In a robot's waist drive, a motor pinion turns this wheel, which drives the idler shaft it sits on. Below it, a cartridge that sets the gear play must stay adjustable with everything built.

- Pinion: module 1, 18 teeth, profile shift +0.3, 12 mm wide, 58 mm from the wheel's axis.
- Shaft: 12.02 mm, with a 4 × 4 × 10 mm key whose keyway reaches 7.8 mm from the axis.
- Torque on the shaft: 11.7 N m at the motor's peak, both ways.
- Under the wheel: two M4 screws with 7.6 mm heads, at 25.2 and 25.7 mm from the axis and 51° apart, and a small tool hole midway between them. All three must be reachable at once from above, through a fixed 32 mm opening.
- The case leaves a radius of 53 mm round the axis.
- Greased, indoors. 20 a year.

Pinion and centre distance settle the teeth: 2 × 58 − 18 = 98, a ratio of 5.44. A profile shift of −0.3 balances the pinion's +0.3. The tips reach a radius of 49.7 mm, inside the case's 53.

Peak torque puts 11.7/0.049 = 239 N on the teeth, light work for a 12 mm face in 42CrMo4. The blank is turned and hobbed, the bore reamed to 12 mm for a press fit and the keyway broached.

Access shapes the web. Three round windows, 34 mm across, lie 27.5 mm from the axis. Each screw sits at most 12.4 mm from a window's centre, and its head ends by 16.2, inside the 17 mm radius, so both screws and the tool hole show at once. With three windows, no more than 60° of turn brings one under the opening. The price is a rim of 2.9 mm under the tooth roots; between the windows 13.6 mm of web remains.

The part in build123d (millimetres):

```python
"""Waist wheel."""

import math
from collections import namedtuple
from build123d import *

Gear = namedtuple("Gear", "module count shift backlash", defaults=[0, 0.02])  # the backlash is taken off each tooth
Bearing = namedtuple("Bearing", "bore outside width")
Key = namedtuple("Key", "width length seat top")  # seat and keyway are measured from the axis


def polar(radius, angle, centre=(0, 0)):
    return (centre[0] + radius * math.cos(math.radians(angle)), centre[1] + radius * math.sin(math.radians(angle)))


def circle_of(count, radius, start=0, centre=(0, 0)):
    return [polar(radius, start + 360 * k / count, centre) for k in range(count)]


def heading(start, end):
    return math.degrees(math.atan2(end[1] - start[1], end[0] - start[0]))


def centres(gear, mate):
    return gear.module * (gear.count + mate.count) / 2


EDGE = 0.4
IDLER_KEY = Key(4, 10, 3.5, 7.8)
B6201 = Bearing(12, 32, 10)
WAIST_BULL, WAIST_PINION, WAIST_WHEEL, WAIST_INPUT = Gear(1.5, 161, -0.3), Gear(1.5, 14, 0.3), Gear(1, 98, -0.3), Gear(1, 18, 0.3)  # 62.61 : 1
WAIST_MOTOR_R = 165
WAIST_MOTOR_AT, _far, _near = (-WAIST_MOTOR_R, 0), centres(WAIST_BULL, WAIST_PINION), centres(WAIST_WHEEL, WAIST_INPUT)
WAIST_IDLER_AT = polar(_far, 180 + math.degrees(math.acos((WAIST_MOTOR_R**2 + _far**2 - _near**2) / (2 * WAIST_MOTOR_R * _far))))
Cartridge = namedtuple("Cartridge", "d length inner outer screws")  # under its flange; the bearings at that end and at the other; its screws' angles
WAIST_CARTRIDGE = Cartridge(40, 32, B6201, B6201, (192, 244))
WAIST_WHEEL_W = 12
WAIST_WHEEL_WINDOW_D, WAIST_WHEEL_WINDOW_R = 34, 27.5  # the cartridge's screws are reached through them
UPWARD, DOWNWARD = (Align.CENTER, Align.CENTER, Align.MIN), (Align.CENTER, Align.CENTER, Align.MAX)
CENTRE = [(0, 0)]


def top(z):
    """A face that looks up, at height z."""
    return [Pos(0, 0, z), Location()]


def on(face, points):
    return [face[0] * Pos(*point) * face[1] for point in points]


def holes(face, points, d, depth):
    with Locations(*on(face, points)):
        Cylinder(d / 2, depth, align=DOWNWARD, mode=Mode.SUBTRACT)


def half_tooth(module, count, shift, radius, backlash):
    """Half the angle, in degrees, that a 20 degree involute tooth spans at a radius."""
    pressure, pitch = math.radians(20), module * count / 2
    roll = math.acos(min(1, pitch * math.cos(pressure) / radius))
    thick = module * (math.pi / 2 + 2 * shift * math.tan(pressure)) - backlash
    return math.degrees(thick / (2 * pitch) + math.tan(pressure) - pressure - math.tan(roll) + roll)


def root_d(gear):
    return gear.module * (gear.count - 2.5 + 2 * gear.shift)


def teeth(gear, z, hole=0):
    """A spur gear's section at height z, with a tooth on +x."""
    root, base = root_d(gear) / 2, gear.module * gear.count / 2 * math.cos(math.radians(20))
    tip, foot = root + 2.25 * gear.module, base if base > root + 0.1 else root
    step, edges = 360 / gear.count, []
    for k in range(gear.count):
        def at(radius, flank, tooth=k):
            return polar(radius, tooth * step + flank * half_tooth(*gear[:3], radius, gear.backlash))

        for flank in (-1, 1):
            edges.append(Edge.make_three_point_arc(at(foot, flank), at(0.6 * foot + 0.4 * tip, flank), at(tip, flank)))
            if foot > root:
                edges.append(Edge.make_line(at(root, flank), at(foot, flank)))
        edges += [Edge.make_three_point_arc(at(tip, -1), at(tip, 0), at(tip, 1)), Edge.make_line(at(root, 1), at(root, -1, k + 1))]
    with BuildSketch(Plane.XY.offset(z)) as sketch:
        add(Face(Wire(edges)))
        if hole:
            Circle(hole / 2, mode=Mode.SUBTRACT)
    return sketch.sketch


def keyway(key, start, end):
    with Locations((key.top / 2, 0, start)):
        Box(key.top, key.width, end - start, align=UPWARD, mode=Mode.SUBTRACT)


def plain_gear(gear, bore, width):
    with BuildPart() as part:
        extrude(teeth(gear, 0), width, dir=(0, 0, 1))
        holes(top(width), CENTRE, bore, width)
        chamfer(part.edges().filter_by(GeomType.CIRCLE).filter_by(lambda e: e.is_closed), EDGE)
    return part.part


def keyed_gear(gear, bore, width, key):
    with BuildPart() as part:
        add(plain_gear(gear, bore, width))
        keyway(key, 0, width)
    return part.part


WAIST_WAY = heading(WAIST_IDLER_AT, WAIST_MOTOR_AT) - 90
ACCESS_ANGLE = WAIST_WAY + sum(WAIST_CARTRIDGE.screws) / 2


def meshed(gear, phase, mate, direction):
    """How far a mate that lies in that direction is turned, so that its teeth stand in the gear's gaps."""
    return direction + 180 + ((direction - phase) * gear.count + 180) / mate.count


WAIST_IDLER_TURN = meshed(WAIST_BULL, 0, WAIST_PINION, heading((0, 0), WAIST_IDLER_AT))

with BuildPart() as part:
    add(keyed_gear(WAIST_WHEEL, B6201.bore, WAIST_WHEEL_W, IDLER_KEY))
    holes(top(WAIST_WHEEL_W), circle_of(3, WAIST_WHEEL_WINDOW_R, ACCESS_ANGLE - WAIST_IDLER_TURN), WAIST_WHEEL_WINDOW_D, WAIST_WHEEL_W)

result = part.part
```
